- Turning body between a welding robot's base and its lower arm.
- Datum: the upright axis J1 at the floor; x forward.
- J1 reducer: seat at z = 180 facing down, 160 mm body, 16 M8 on 175. Its motor sits above at z = 232, with a 110 pilot and four M8 on 145.
- J2 axis: level along y, at x = 195, z = 435. Same reducer seated at y = −11, same motor at y = 41.
- Base rim: 320 across, top at z = 131. A lip seal on it runs against the turret's underside at z = 134.
- Cable loop: 25 mm bundle at radius 128, up to z = 195, leaving at the rear.
- Crash stop: buffers at radius 173.5, z = 132, at the rear, to be met at about 170°. Blow about 27 kN.
- Arm: 1.5 kN m peak about J2, with 1.7 kN fore and aft.
- Arm stops: J2 runs from −85° to 150°. Past that the arm lands on a post, held by an M10 in the deck at x = −25, y = −108, or its 20 mm buffers, at y = −90, meet the turret.
- Screwed on: at z = 232 a cable cover (four M5), a wire spool stand (two M8) and two lead clips (M6); at x = −175 a rear cover (four M5); at y = −163 a zero mark (two M4).
- 8 mm pins to base and arm for mastering J1 and J2. Two M12 eyes for transport.
- Both reducers run in grease. 300 a year.

One casting joins two crossed drives, so their bores are cut in the same piece of metal. I choose ductile iron because the stop lug takes a blow that could crack grey iron. It is sand cast on its side, cored, then milled.

Below is a skirt with walls of 7 to 8.5 mm over the cable loop, and a rear duct lets the cables out. Over the cable loop and the duct the deck is 9 to 12 mm thick, but 22 mm or more at the front right and round the upright's foot. It is 22 mm thick over the J1 reducer, and 14 to 17 mm where it overhangs skirt and duct on the right. Above it an upright, 80 mm thick and pocketed from both sides, carries a hub 222 across. Just above the deck the moment is 1,500 + 1,700 × 0.2 = 1,840 N m. The section there is at least 34 × 120 mm, so the stress stays below 25 MPa and stiffness sets the size.

Each drive has its reducer bore, seal bore and motor pilot on one axis, 52 mm from face to face, which forms a closed grease room with two plugs. A lug at the front, 24 mm wide, reaches down to z = 124 to cover the buffers' full height.

The model, in CadQuery:

```python
"""Turret."""

import math
import cadquery as cq

WAYS = {"+X": (1, 0, 0), "-X": (-1, 0, 0), "+Y": (0, 1, 0), "-Y": (0, -1, 0), "+Z": (0, 0, 1), "-Z": (0, 0, -1)}
PITCH = {4: 0.7, 5: 0.8, 6: 1, 8: 1.25, 10: 1.5, 12: 1.75}
CLEAR = {6: 6.6}


class Holes:
    def __init__(self, places, d, depth, kind="drill", pitch=None):
        self.places, self.d, self.depth, self.kind, self.pitch = places, d, depth, kind, pitch


def pos(x=0, y=0, z=0):
    return cq.Location(cq.Vector(x, y, z))


def rot(angle, axis=(0, 0, 1)):
    return cq.Location(cq.Vector(0, 0, 0), cq.Vector(*axis), angle)


FLIP = rot(180, (1, 0, 0))


def face(way, at=(0, 0, 0)):
    """The place at a point whose z points that way."""
    x_dir = (0, 1, 0) if "X" in way else (1, 0, 0)
    return cq.Location(cq.Plane(cq.Vector(*at), cq.Vector(*x_dir), cq.Vector(*WAYS[way])))


def spots(way, level, points):
    """Places on a face square to an axis; the points give the two other coordinates, in the order x, y, z."""
    k = "XYZ".index(way[1])
    return [face(way, (*p[:k], level, *p[k:])) for p in points]


def spots_on(place, points):
    return [place * pos(*p) for p in points]


def polar(r, angle, centre=(0, 0)):
    return centre[0] + r * math.cos(math.radians(angle)), centre[1] + r * math.sin(math.radians(angle))


def ring(d, count, start=0, centre=(0, 0)):
    return [polar(d / 2, start + k * 360 / count, centre) for k in range(count)]


def rect(x0, x1, y0, y1, r=0):
    return [(x0, y0, r), (x1, y0, r), (x1, y1, r), (x0, y1, r)]


def tapped(places, size, depth, through=False, pitch=None):
    return Holes(places, size, depth, "tap through" if through else "tap", pitch or PITCH[size])


SHOULDER_X = 195
SHOULDER_Z = 435
SHOULDER = (SHOULDER_X, SHOULDER_Z)
DRAFT = 1.2
STOCK = 3
LEAD_IN = 0.6
SLOPE = math.tan(math.radians(DRAFT))
MASTER_PIN = 8
REDUCER_BODY, REDUCER_FACE, REDUCER_PCD, REDUCER_BOLT, REDUCER_GAP, REDUCER_HUB, REDUCER_SEAL = 160, 54, 175, 8, 52, 40, 62
CASE_BOLTS = 16
SEAL_W = 7
MOTOR_PCD, MOTOR_BOLT, MOTOR_PILOT, MOTOR_PILOT_H = 145, 8, 110, 5


def case_threads(place):
    return tapped(spots_on(place, ring(REDUCER_PCD, CASE_BOLTS, 180 / CASE_BOLTS)), REDUCER_BOLT, 14)


def motor_threads(place):
    return tapped(spots_on(place * FLIP, ring(MOTOR_PCD, 4, 45)), MOTOR_BOLT, 14)


HOSE_D = 28
LEAD_D = 8
CLIP_W = 15
BASE_D = 320
PEDESTAL_H = 126
J1_STOP_R = 173.5
J1_MASTER_AT = polar(J1_STOP_R, 150)  # under an ear on the turret's far side
J1_SEAT_Z = PEDESTAL_H + REDUCER_FACE
J1_SEAT = face("-Z", (0, 0, J1_SEAT_Z))
SKIRT_Z, DECK_Z, FRONT_DECK_Z, CEILING_Z, FRONT_CEILING_Z, TURRET_WALL, BOSS_D = 134, 232, 222, 222, 210, 7, 196
DUCT_X, DUCT_Y, DUCT_Z, SHELF_X, SHELF_Y = (-175, -5), (-204, 44), 145, 105, -225
DECK_X, DECK_STEP_Y, SKIRT_BAND, SKIRT_FACED = 72, -62, (BASE_D + 3, 168), BASE_D + 6
DECK_FACED = [(-260, -300, 0), (SHELF_X + 1, -300, 0), (SHELF_X + 1, DECK_STEP_Y, 31.5), (DECK_X, DECK_STEP_Y, 0), (DECK_X, 230, 0), (-260, 230, 0)]
SHOULDER_D, SHOULDER_NEAR, SHROUD_D = 222, -55, 196
ARM_FACE = -65  # where the J2 reducer's carrier meets the arm
J2_SEAT_Y = ARM_FACE + REDUCER_FACE
J2_SEAT = face("-Y", (SHOULDER_X, J2_SEAT_Y, SHOULDER_Z))
SHOULDER_FAR = ARM_FACE + REDUCER_FACE + REDUCER_GAP
UPRIGHT = [(88, 200, 0), (140, 150, 0), (166, 150, 0), (296, 392, 0), (195, 435, 0), (88, 435, 0)]
UPRIGHT_Y = (-46, 34)
UPRIGHT_RECESS = [(104, 284, 5), (186, 304, 5), (178, 320, 4), (140, 332, 30), (104, 362, 3)]
UPRIGHT_POCKET = [(100, 230, 8), (190, 230, 8), (236, 322, 6), (160, 322, 40), (100, 360, 6)]  # far side
STOP_BOSS = [(108, 212, 4), (148, 212, 6), (188, 288, 10), (177, 309, 3), (160, 305, 4), (156, 326, 4), (138, 326, 4), (134, 297, 4), (108, 289, 4)]
STOP_BOSS_POCKET, STOP_BOSS_Y = [(115, 228, 4), (145, 228, 5), (179, 294, 4), (117, 277, 5)], -104
J1_LUG_Z, J1_EAR_Z = (124, 136, 157), (144, 164)
J1_LUG = rect(150, 194, *J1_LUG_Z[1:], 5)
J1_LUG_HOLE = Holes(spots("-Y", -12, [(178, 147)]), 8, 24)
J1_TOOTH = rect(J1_STOP_R - 9, J1_STOP_R + 8.5, J1_LUG_Z[0], 150, 3)  # carries the lug's flanks down over the whole buffer
J2_MASTER_R, J2_MASTER_ANGLE = 124, 110  # an ear on the hub, behind the arm
J2_MASTER_AT = polar(J2_MASTER_R, J2_MASTER_ANGLE, SHOULDER)
J2_POST = pos(-25, -108, DECK_Z)
LIFTING_SEATS = tapped([pos(SHOULDER_X, 18, SHOULDER_Z + SHOULDER_D / 2 - 2), pos(-144, -2, DECK_Z)], 12, 22)  # for two DIN 580 eyes, fitted for transport only
LIFTING_FACE = Holes([LIFTING_SEATS.places[0] * pos(0, 0, 2.5)], 32, 2.5, "flat")
ZERO_PAD, ZERO_PAD_Y = rect(4, 86, 143, 164, 4), -163
DECK_OPENING, DUCT_WINDOW = rect(-158, -50, -196, -100, 18), rect(-160, -20, 160, 212, 12)
J1_MOTOR = J1_SEAT * pos(0, 0, -REDUCER_GAP)
J2_MOTOR = J2_SEAT * pos(0, 0, -REDUCER_GAP) * rot(90)
GREASE_WALL = 22
MAIN_GREASE = tapped(spots("+Z", DECK_Z, [(-72, 0), (0, 72)]) + spots("+Y", SHOULDER_FAR, ring(144, 2, 90, SHOULDER)), 10, GREASE_WALL, True, 1)
ZERO_MARK = face("-Y", (45, ZERO_PAD_Y, 152.5))
ZERO_THREADS = tapped(spots_on(ZERO_MARK, [(-26, 0), (26, 0)]), 4, 6)
DUCT_DRAINS = Holes(spots("-Z", DUCT_Z, [(-140, -150), (-70, -178)]), 9, 10)
TURRET_CLIP_Z = 199
TURRET_CLIP = rot(160) * pos(119, 0, TURRET_CLIP_Z) * FLIP
DECK_CLIPS = [pos(-104, 20, DECK_Z) * rot(180), pos(44, 82, DECK_Z) * rot(90)]
CABLE_COVER = pos(0, -155, DECK_Z)
CABLE_COVER_SCREWS = [(-160, 56), (-160, -56), (91, -56), (91, 56)]
CABLE_COVER_THREADS = tapped(spots_on(CABLE_COVER, CABLE_COVER_SCREWS), 5, 8)
REAR_COVER_THREADS = tapped(spots("-X", DUCT_X[0], [(-193, 157), (33, 163), (33, 213), (-193, 180)]), 5, 9.5)
STAND_THREADS = tapped(spots("+Z", DECK_Z, [(-42, 134), (2, 134)]), 8, DECK_Z - CEILING_Z, True)


def outline(work, corners):
    """Draws a closed wire through corners (x, y) or (x, y, radius)."""
    points = [cq.Vector(c[0], c[1], 0) for c in corners]
    bends = []
    for k, corner in enumerate(corners):
        tip = points[k]
        come, go = (tip - points[k - 1]).normalized(), (points[(k + 1) % len(points)] - tip).normalized()
        r = corner[2] if len(corner) > 2 else 0
        if r:
            half = come.getAngle(go) / 2
            run = r * math.tan(half)
            middle = tip + (go - come).normalized() * (r * (1 / math.cos(half) - 1))
            bends.append((tip - come * run, middle, tip + go * run))
        else:
            bends.append((tip, tip, tip))
    last = bends[-1][2]
    work = work.moveTo(last.x, last.y)
    for start, middle, end in bends:
        if (start - last).Length > 1e-4:
            work = work.lineTo(start.x, start.y)
        if (end - start).Length > 1e-4:
            work = work.threePointArc((middle.x, middle.y), (end.x, end.y))
        last = end
    return work.close()


def prism(corners, axis, start, end):
    """An extrusion along an axis; the corners give the two other coordinates, in the order x, y, z."""
    if axis == "X":
        return outline(cq.Workplane("YZ", origin=(start, 0, 0)), corners).extrude(end - start)
    if axis == "Y":
        return outline(cq.Workplane("XZ", origin=(0, start, 0)), corners).extrude(start - end)
    return outline(cq.Workplane("XY", origin=(0, 0, start)), corners).extrude(end - start)


def drafted(corners, start, end, edge=0, draft=DRAFT):
    """An extrusion along y that narrows from start to end, where its edge is rounded."""
    body = outline(cq.Workplane("XZ", origin=(0, start, 0)), corners).extrude(start - end, taper=draft)
    if edge:
        body = body.faces(">Y" if end > start else "<Y").edges().fillet(edge)
    return body


def parted(corners, near, far, edge=0):
    """A side outline drafted both ways from the parting at y = 0."""
    return drafted(corners, 0, near, edge).union(drafted(corners, 0, far, edge))


def turned(profile, place=pos()):
    """A body of revolution about the place's z, through corners (diameter, z) or (diameter, z, radius)."""
    section = outline(cq.Workplane("XZ"), [(p[0] / 2, *p[1:]) for p in profile])
    return cq.Workplane(obj=section.revolve(360, (0, 0, 0), (0, 1, 0)).val().moved(place))


def rod(d, z0, z1, place=pos()):
    return cq.Workplane(cq.Plane(place * pos(0, 0, z0))).circle(d / 2).extrude(z1 - z0)


def seat(d, depth, place):
    """A bore below the place, with a lead-in at its mouth."""
    return turned([(0, -depth), (d, -depth), (d, -LEAD_IN), (d + 2 * LEAD_IN, 0), (0, 0)], place)


def hole_tools(*patterns):
    tools = []
    for holes in patterns:
        profile = [(0, 0), (holes.d, 0), (holes.d, -holes.depth), (0, -holes.depth)]
        if holes.kind == "tap":  # the tap drill goes two pitches further, and leaves its point
            core, end = holes.d - holes.pitch, holes.depth + 2 * holes.pitch
            profile[3:] = [(core, -holes.depth), (core, -end), (0, -end - 0.18 * core)]
        tool = turned(profile).val()
        tools += [tool.moved(place) for place in holes.places]
    return cq.Workplane().newObject(tools)


def clip_reach(d):
    """From the bundle's axis to the screw of a P-clip."""
    return d / 2 + 9


def cycloidal_seat(body, place, shroud):
    """Machines a housing for a cycloidal reducer and its motor: face, pilot, grease room, seal bore and motor pilot."""
    back = place * pos(0, 0, -REDUCER_GAP) * FLIP
    return (
        body.cut(rod(shroud, 0, REDUCER_FACE, place))
        .cut(seat(REDUCER_BODY, REDUCER_GAP - GREASE_WALL, place))
        .cut(seat(MOTOR_PILOT, MOTOR_PILOT_H + 1, back))
        .cut(seat(REDUCER_SEAL, SEAL_W + 1, back * pos(0, 0, -MOTOR_PILOT_H - 1)))
        .cut(rod(REDUCER_HUB + 6, -REDUCER_GAP, 0, place))
    )


def cycloidal_room(place):
    """The cored room that such a seat is machined from."""
    floor, d = GREASE_WALL - REDUCER_GAP + STOCK, REDUCER_BODY - 2 * STOCK
    return turned([(0, -REDUCER_GAP - 12), (REDUCER_HUB - 1, -REDUCER_GAP - 12), (REDUCER_HUB + 1, floor, 3), (d - 2, floor, 4), (d, 12), (0, 12)], place)


J1_CASE_THREADS, J2_CASE_THREADS = case_threads(J1_SEAT), case_threads(J2_SEAT)
J1_MOTOR_THREADS, J2_MOTOR_THREADS = motor_threads(J1_MOTOR), motor_threads(J2_MOTOR)
DECK_CLIP_THREADS = tapped([clip * pos(clip_reach(LEAD_D)) for clip in DECK_CLIPS], 6, DECK_Z - CEILING_Z, True)
J2_POST_THREAD = tapped([J2_POST], 10, DECK_Z - CEILING_Z, True)
TURRET_MASTER = [Holes(spots("-Z", J1_EAR_Z[0], [J1_MASTER_AT]), MASTER_PIN, J1_EAR_Z[1] - J1_EAR_Z[0], "ream"),
                 Holes(spots("-Y", SHOULDER_NEAR, [J2_MASTER_AT]), MASTER_PIN, -SHOULDER_NEAR, "ream")]
TURRET_CLIP_HOLE = Holes(spots("+Z", DECK_Z, [(TURRET_CLIP * pos(clip_reach(HOSE_D))).toTuple()[0][:2]]), CLEAR[6], DECK_Z - TURRET_CLIP_Z)
TURRET_HOLES = [J1_CASE_THREADS, J2_CASE_THREADS, J1_MOTOR_THREADS, J2_MOTOR_THREADS, MAIN_GREASE, ZERO_THREADS, CABLE_COVER_THREADS, REAR_COVER_THREADS,
                STAND_THREADS, DUCT_DRAINS, DECK_CLIP_THREADS, TURRET_CLIP_HOLE, J2_POST_THREAD, *TURRET_MASTER,
                LIFTING_SEATS, LIFTING_FACE]


def hub(body, d, near, far, shroud, floor, centre):
    """A joint's barrel across the parting, hollowed on the near side down to the floor that the reducer's seat is cut from."""
    barrel = turned([(0, far), (d - 2 * SLOPE * far, far, 8), (d, 0), (d + 2 * SLOPE * near, near, 4), (0, near)],
                    face("+Y", (centre[0], 0, centre[1])) * rot(-90))
    hollow = (
        cq.Workplane("XZ", origin=(centre[0], near - 1, centre[1]))
        .circle(shroud / 2 + 1)
        .extrude(near - 1 - floor, taper=1.5)
        .faces(">Y").edges().fillet(3)
    )
    return body.union(barrel).cut(hollow)


def turret_skin():
    foot, top, rear = J1_LUG_Z[0] - 5, DECK_Z + 6, DUCT_X[0] - 5.5  # with stock and draft
    skin = (
        turned([(0, foot - 5), (SKIRT_BAND[0], foot - 5), SKIRT_BAND, (BASE_D, SKIRT_BAND[1] + 1.5), (BASE_D, top + 10), (0, top + 10)], rot(180))
        .intersect(parted([(-170, foot, 0), (170, foot, 0), (170, FRONT_DECK_Z - 22, 0), (148, FRONT_DECK_Z, 20), (76, FRONT_DECK_Z, 5), (66, top, 0), (-170, top, 0)], -170, 170))
        .union(parted(rect(rear, DUCT_X[1], DUCT_Z - 2, top, 8), *DUCT_Y))
        .union(drafted(rect(-40, SHELF_X + 3, 213, top, 6), 0, SHELF_Y))
        .union(drafted(rect(rear + 4.5, 0, 217.5, top - 4.5, 4), DUCT_Y[0] + 10, SHELF_Y))
        .union(parted(UPRIGHT, *UPRIGHT_Y, 12))
        .cut(drafted(UPRIGHT_RECESS, UPRIGHT_Y[0] - 1, -8, 2.5, 1.5))
        .union(drafted(STOP_BOSS, 0, STOP_BOSS_Y))
        .union(drafted(rect(SHELF_X - 10, SHELF_X + 16, 213, top, 4), 0, STOP_BOSS_Y))
        .cut(drafted(STOP_BOSS_POCKET, STOP_BOSS_Y - 1, -30, 1.5, 1.5))
    )
    skin = hub(skin, SHOULDER_D, SHOULDER_NEAR, SHOULDER_FAR + STOCK, SHROUD_D, J2_SEAT_Y - STOCK, SHOULDER)
    master_ear = (
        drafted(rect(SHROUD_D / 2 + 4, J2_MASTER_R + 10, -11, 11, 9), 0, SHOULDER_NEAR + 0.5)
        .rotate((0, 0, 0), (0, 1, 0), -J2_MASTER_ANGLE)
        .translate((SHOULDER_X, 0, SHOULDER_Z))
    )
    return (
        skin.cut(drafted(UPRIGHT_POCKET, UPRIGHT_Y[1] + 1, 4, 4, 2))
        .union(parted(J1_LUG, -12, 12, 3))
        .union(parted(J1_TOOTH, -12, 12, 1.5))
        .union(drafted(rect(J1_MASTER_AT[0] - 12, -118, *J1_EAR_Z, 5), 0, J1_MASTER_AT[1] + 10, 2))
        .union(master_ear)
        .union(drafted(ZERO_PAD, -120, ZERO_PAD_Y - 2))
    )


def turret_room():
    """The ring over the harness loop, the duct to the covers, and both grease rooms."""
    wall, boss = BASE_D - 2 * TURRET_WALL, J1_SEAT_Z - STOCK
    duct = prism([(DUCT_X[0] + 8, -10, 8), (DUCT_X[0] + 8, -182, 4), (DUCT_X[0] + 24, -182, 4), (DUCT_X[0] + 24, DUCT_Y[0] + TURRET_WALL, 8),
                  (DUCT_X[1] - 12, DUCT_Y[0] + TURRET_WALL, 8), (DUCT_X[1] - 12, -125, 8), (-120, -60, 8), (-120, -10, 8)], "Z", DUCT_Z + 9, CEILING_Z)
    room = (
        turned([(0, 100), (wall, 100), (wall, CEILING_Z, 5), (BOSS_D, CEILING_Z, 5), (BOSS_D, boss), (0, boss)])
        .cut(prism([(60, CEILING_Z + 1, 0), (92, 196, 10), (170, 196, 0), (170, CEILING_Z + 1, 0)], "Y", -52, 52))  # solid under the upright
        .cut(prism([(52, CEILING_Z + 1, 0), (68, FRONT_CEILING_Z, 10), (138, FRONT_CEILING_Z, 14), (170, 182, 0), (170, CEILING_Z + 1, 0)], "Y", -170, 170))
        .union(duct.faces("<Z").edges().fillet(3))
        .union(prism(DECK_OPENING, "Z", CEILING_Z - 10, DECK_Z + 12))
        .union(prism(DUCT_WINDOW, "X", DUCT_X[0] - 12, DUCT_X[0] + 20))
    )
    clip = cq.Plane(TURRET_CLIP)
    room = room.cut(outline(cq.Workplane(clip), rect(-24, 40, -14, 14, 4)).extrude(-30))  # bridge for the loop's upper clip, and its cheeks
    for side in (-1, 1):
        room = room.cut(outline(cq.Workplane(clip), rect(12, 40, side * (CLIP_W / 2 + 1), side * 14, 2)).extrude(4))
    return (
        room.cut(rod(18, -15, 0, CABLE_COVER_THREADS.places[0]))
        .cut(rod(26, -32, 0, LIFTING_SEATS.places[1]))
        .union(cycloidal_room(J1_SEAT))
        .union(cycloidal_room(J2_SEAT))
    )


turret = (
    turret_skin()
    .cut(turret_room())
    .cut(rod(SKIRT_FACED, SKIRT_Z - 22, SKIRT_Z))
    .cut(prism(DECK_FACED, "Z", DECK_Z, DECK_Z + 10))
    .cut(prism(rect(SHELF_Y - 10, 60, SKIRT_Z, DECK_Z + 10), "X", DUCT_X[0] - 10, DUCT_X[0]))
    .cut(cq.Workplane("XZ", origin=(SHOULDER_X, SHOULDER_FAR, SHOULDER_Z)).circle(SHOULDER_D / 2 + 1).extrude(-10))
    .cut(prism(rect(2, 88, 141, 166, 6), "Y", ZERO_PAD_Y - 5, ZERO_PAD_Y))
)
turret = cycloidal_seat(turret, J1_SEAT, BOSS_D + 2)
turret = cycloidal_seat(turret, J2_SEAT, SHROUD_D - 2)
turret = turret.cut(hole_tools(*TURRET_HOLES, J1_LUG_HOLE))

result = turret
```
